The port outer panel of a drone's wing has polycarbonate skins 1.1 mm thick (modulus 2.3 GPa). They need a filling that holds their shape and keeps them from buckling. At 4 g the upper skin is compressed by up to 10 MPa along the span.

Datum: y out from the panel's root, x forward from the trailing edge.
- Space: from a rib at y 52 to a tip plug at y 1,008, and from a web at x 57 to the leading edge. The chord falls from 281 to about 150; thickness is 14% of it.
- Spar: a 25.9 mm tube to y 290, then 21.9 mm to y 689. Its axis runs from x 170 at the root to x 192 at y 689, and sinks from 18 to 13 mm above the lower skin.
- Servo wells, 56 × 48 and 10 deep, enter from below at x 106, y 92 and y 240. A lead joins them.
- A 10 mm lock pin reaches through the rib to y 58, at x 82 and 10 mm above the lower skin.
- The spar is laid in from below.
- As light as possible; 40 a year.

Rigid foam, routed from a slab, fills the panel in one piece 956 mm long.

Solid foam would be needlessly heavy, so 25 slots go right through it. Their width follows from the skin: a 1.1 mm sheet spanning 30 mm buckles at about 12 MPa, above the 10 MPa it sees. At 35 mm it would buckle below 9 MPa. Most neighbouring slots are 5 mm apart, and the leading edge stays solid to back the skins' seam.

The spar lies in a round-bottomed groove, open to the underside, in two widths with 0.3 mm of play. Two pockets, 62 mm wide and 16 mm deep, clear the servo wells, and a 20 mm channel between them takes the lead. The inner pocket runs out at the root, where the lead enters and the lock pin ends.

The model, in build123d:

```python
"""Port core."""

import functools
import math
from build123d import *

BOND, SKIN_BOND = 0.1, 0.18  # glue lines: on an exact face, and on the free side or trimmed edge of a formed skin
SLIDE = 0.3
PLY = 4
THIN_PLY = 3
PORT, STARBOARD = SIDES = (1, -1)
SKIN = 1.1
INCIDENCE = 2
SWEEP = 1.8
DIHEDRAL = 0.5
WING_SLOPE = math.tan(math.radians(INCIDENCE))
WING_WEDGE = 0.265
CHORD = 281
ROOT_Y = 515
PLANFORM = [(-40, 282), (0, CHORD), (236, 275), (530, 256), (775, 217), (950, 175), (1043, 137), (1105, 92), (1135, 45)]  # span, chord
PANEL_END = 1018
PLUG = 10
WING_HINGE = 52
FLAP_SERVO_Y, AILERON_SERVO_Y = 92, 240
RIB_Y = (2, 50)
SPAR_X = 170
SPAR_Z = 12.5
JOINER_D = 25.9
JOINER_IN = 150
JOINER_LENGTH = 445
OUTER_SPAR_D = 21.9
OUTER_SPAR_LENGTH = 500
OUTER_SPAR_IN = 100
JOINER_END = ROOT_Y - JOINER_IN + JOINER_LENGTH
LEAD_GROOVE, SERVO_POCKET_W, SERVO_POCKET_DEPTH, POCKET_CORNER = 20, 62, 16, 6.5  # in the cores
CELL_W = 30
WING_CELL_DEPTH = 39.5
PANEL_CELLS = [(58, 160, (208, 243)), (165, 268, (211, 246)), (125, 199, (76, 136)), (273, 390, (77, 112, 147, 214)), (395, 510, (80, 115, 150, 217)),
               (515, 630, (84, 119, 154)), (635, 750, (86, 121, 156)), (755, 875, (86, 121, 156)), (880, 1002, (80, 115))]
SERVO_OUT = -1
ARM = 12
HORN = 14
ROD = 44
ROD_SLOPE = math.asin((HORN - ARM - SERVO_OUT) / ROD)
SERVO_AHEAD = ROD * math.cos(ROD_SLOPE)
FRAME_X = 10
HINGE_GAP = 0.6


def steps(start, end, count):
    return [start + (end - start) * k / (count - 1) for k in range(count)]


def facing(origin, way, x_dir=None):
    """The place at origin whose z points that way."""
    return Plane(Vector(origin), x_dir=x_dir, z_dir=way).location


def spot(place, x=0, y=0, z=0):
    return (place * Pos(x, y, z)).position


def faired(rows, at):
    """The rows' values at a station, on a curve through them that never overshoots."""
    rates = [[(v - u) / (b[0] - a[0]) for u, v in zip(a, b)] for a, b in zip(rows, rows[1:])]
    inner = [[2 * p * q / (p + q) if p * q > 0 else 0 for p, q in zip(a, b)] for a, b in zip(rates, rates[1:])]
    slopes = [rates[0], *inner, rates[-1]]
    k = sum((at - row[0]) * (rows[-1][0] - rows[0][0]) > 0 for row in rows[1:-1])
    h = rows[k + 1][0] - rows[k][0]
    t = (at - rows[k][0]) / h
    return [(1 + 2 * t) * (1 - t) ** 2 * a + t * (1 - t) ** 2 * h * p + t * t * (3 - 2 * t) * b + t * t * (t - 1) * h * q
            for a, b, p, q in zip(rows[k], rows[k + 1], slopes[k], slopes[k + 1])][1:]


def curve(points):
    return Edge.make_spline(list(points), parameters=list(range(len(points))))


def loop(*runs):
    """A closed wire: a spline through each run of points, and lines between the runs."""
    edges = []
    for run, following in zip(runs, runs[1:] + runs[:1]):
        if len(run) > 1:
            edges.append(curve(run))
        if (Vector(run[-1]) - Vector(following[0])).length > 1e-6:
            edges.append(Edge.make_line(run[-1], following[0]))
    return Wire(edges)


def nose_rounding(u, reach, power):
    return 1 - (1 - min(math.sqrt(u) / reach, 1)) ** power


def wing_foil(u, face):
    """Height over the chord line, in chords, at u from the leading edge; face: 1 upper, -1 lower."""
    lower = -WING_SLOPE * (1 - u) * nose_rounding(u, 0.55, 3)
    thickness = WING_WEDGE * (1 - u) * nose_rounding(u, 0.85, 1.3)
    return lower + thickness * (face > 0)


def foil_line(foil, chord, y, face, grow, aft=0):
    """One face from the leading edge back to x = aft, grown outward from the skin's inside; x counts from the trailing edge."""
    def point(root):
        return Vector(chord * (1 - root ** 2), y, chord * foil(root ** 2, face))

    points = [Vector(chord + grow, y, 0)]
    for root in steps(0, math.sqrt(1 - aft / chord), 19)[1:]:
        way = (point(root + 0.002) - point(root - 0.002)).normalized()
        points.append(point(root) + Vector(way.Z, 0, -way.X) * face * grow)
    points[-1] = point(root) + Vector(0, 0, -face * grow / way.X)
    return points


def foil_ring(foil, chord, y, grow, aft=0):
    return loop(foil_line(foil, chord, y, 1, grow, aft), foil_line(foil, chord, y, -1, grow, aft)[::-1])


def chord_at(y):
    return faired(PLANFORM, y)[0]


def hinge_frame(hinge, slope, y):
    """On the hinge line in the flat underside: x forward, z out of the skin."""
    return facing((hinge, y, -slope * hinge - SKIN * math.hypot(1, slope)), (-slope, 0, -1), (1, 0, -slope))


def web_x(hinge):
    return hinge + HINGE_GAP + SKIN


def levelled(slope, grow):
    """From an aerofoil's frame to the one in which its flat underside, grown so far, lies on z = 0."""
    return Pos(0, 0, grow) * Rot(0, -math.degrees(math.atan(slope)), 0)


ROOT = {s: Pos(0, s * ROOT_Y, 0) * Rot(0, 0, s * SWEEP) * Rot(s * DIHEDRAL, 0, 0) for s in SIDES}
WING_CORE = levelled(WING_SLOPE, -SKIN_BOND)
DOWN = (0, 0, -1)
LEFT = (0, 1, 0)
RIGHT = (0, -1, 0)
PANEL_STATIONS = steps(BOND, PANEL_END - BOND, 18)


def core_blank(foil_solid, hinge):
    """What lies ahead of the web."""
    return foil_solid.split(Plane.YZ.offset(web_x(hinge) + THIN_PLY + SLIDE))


def groove(d, start, end):
    """A round-bottomed groove about that axis, open to the underside and round at its end, in the part being built."""
    way = end - start
    plane = Plane(start, x_dir=DOWN, z_dir=(way.X, way.Y, 0))
    section = Face(Wire([Edge.make_three_point_arc((0, d / 2), (-d / 2, 0), (0, -d / 2)),
                         *Wire.make_polygon([(0, -d / 2), (30, -d / 2), (30, d / 2), (0, d / 2)], close=False).edges()]))
    add(Solid.extrude(plane * section, way), mode=Mode.SUBTRACT)
    add(Pos(way) * (plane * Solid.revolve(section.split(Plane.XZ, Keep.BOTTOM), 180, Axis.X)), mode=Mode.SUBTRACT)


def core(blank, grooves, pockets):
    """Carries both skins, backs their seam at the leading edge and spaces the ribs. pockets: (x, width, from y, to y, depth)."""
    with BuildPart() as part:
        add(blank)
        for d, start, end in grooves:
            groove(d, start, end)
        for x, width, y0, y1, depth in pockets:
            with BuildSketch(Plane.XY.offset(depth)):
                with Locations((x, (y0 + y1) / 2)):
                    RectangleRounded(width, y1 - y0, POCKET_CORNER)
            extrude(amount=-depth - 1, mode=Mode.SUBTRACT)
    return part.part


def panel_core():
    """From the second rib to the tip."""
    start, end = RIB_Y[-1] + PLY / 2 + BOND, PANEL_END - PLUG - BOND
    body = Solid.make_loft([foil_ring(wing_foil, chord_at(y), y, -SKIN_BOND, WING_HINGE + HINGE_GAP) for y in PANEL_STATIONS])
    body = body.split(Plane((0, start, 0), z_dir=LEFT)).split(Plane((0, end, 0), z_dir=RIGHT))
    x = spot(WING_CORE * hinge_frame(WING_HINGE, WING_SLOPE, 0), SERVO_AHEAD + FRAME_X).X

    def on_spar(y):
        return spot(WING_CORE * ROOT[PORT].inverse(), SPAR_X, y, SPAR_Z)

    grooves = [(JOINER_D + SLIDE, on_spar(ROOT_Y + 30), on_spar(JOINER_END)),
               (OUTER_SPAR_D + SLIDE, on_spar(JOINER_END - 5), on_spar(JOINER_END - OUTER_SPAR_IN + OUTER_SPAR_LENGTH))]
    pockets = [(x, SERVO_POCKET_W, start - 10, FLAP_SERVO_Y + 28, SERVO_POCKET_DEPTH),
               (x, SERVO_POCKET_W, AILERON_SERVO_Y - 36, AILERON_SERVO_Y + 28, SERVO_POCKET_DEPTH),
               (x, LEAD_GROOVE, FLAP_SERVO_Y, AILERON_SERVO_Y, SERVO_POCKET_DEPTH)]
    pockets += [(x, CELL_W, y0, y1, WING_CELL_DEPTH) for y0, y1, row in PANEL_CELLS for x in row]
    return core_blank(WING_CORE * body, WING_HINGE), grooves, pockets


@functools.cache
def make_port_core():
    return core(*panel_core())


result = make_port_core()
```
